Between the drone's two centre plates, 24 mm apart, something has to stand over each landing leg and carry the leg's moment into both plates. That's your part, one design for both sides, 120 a year.

Two M3 bolts, 28 mm apart fore and aft, come down through the upper plate, your part and the lower plate into the leg's socket. A 3 g landing puts 116 N on the skid, 109 mm outboard of the bolts. Take the point midway between the bolts as datum. On the right side only, a nut under the upper plate, 6.3 mm across, sits 3 mm inboard and 1 mm forward of it; with its screw end it reaches 2 mm down. On the left, a 1.5 mm sensor lead has to pass through from inboard to outboard, 6 to 10 mm above the lower plate. The block is slid in from the side after the plates are joined.

The moment is 116 N x 109 mm = 12.6 N·m. If the block took all of it, it would tip about one edge of its foot. I make it 12 mm thick, so that edge is 6 mm from the bolts: 12.6 / 0.006 = 2.1 kN, or about 1.05 kN a bolt, some 210 MPa in an M3 thread. A thinner block would load the bolts more.

It's milled from 6061, 38 mm long and 24 mm high, to bear on both plates. Hold that height to +0/-0.1 mm: a taller block won't slide in, and the bolts draw the plates onto a slightly lower one. The bolt holes are 3.4 mm. A notch 12 mm wide and 3 mm deep across the top clears the nut and its screw. A 14 mm cross bore, centred 10.5 mm up, passes the lead and takes out weight; 3.5 mm remains below it and 3.5 mm between it and the notch. Plain flat faces let the block slide in from the side.

CAD program (FreeCAD, mm):

```python
"""Leg block. It takes the leg's moment into both centre plates."""

import FreeCAD as App
import Part
from FreeCAD import Vector

CLEAR = {2: 2.4, 2.5: 2.9, 3: 3.4}
PLATE_GAP = 24
LEG_SCREW_PITCH = 28
LEG_BLOCK, LEG_BLOCK_BORE, LEG_BLOCK_RELIEF = (12, 38, PLATE_GAP), 14, (12, 3)
LEG_BLOCK_BORE_Z = (PLATE_GAP - LEG_BLOCK_RELIEF[1]) / 2

length, width, height = LEG_BLOCK
block = Part.makeBox(length, width, height, Vector(-length / 2, -width / 2, 0))
for y in (-LEG_SCREW_PITCH / 2, LEG_SCREW_PITCH / 2):
    block = block.cut(Part.makeCylinder(CLEAR[3] / 2, height + 2, Vector(0, y, -1)))

# room for the nut under the upper plate and its screw's end
relief_width, relief_depth = LEG_BLOCK_RELIEF
block = block.cut(Part.makeBox(length + 2, relief_width, relief_depth + 1,
                               Vector(-length / 2 - 1, -relief_width / 2, PLATE_GAP - relief_depth)))

block = block.cut(Part.makeCylinder(LEG_BLOCK_BORE / 2, length + 2,
                                    Vector(-length / 2 - 1, 0, LEG_BLOCK_BORE_Z), Vector(1, 0, 0)))

result = block
Part.show(result)
```
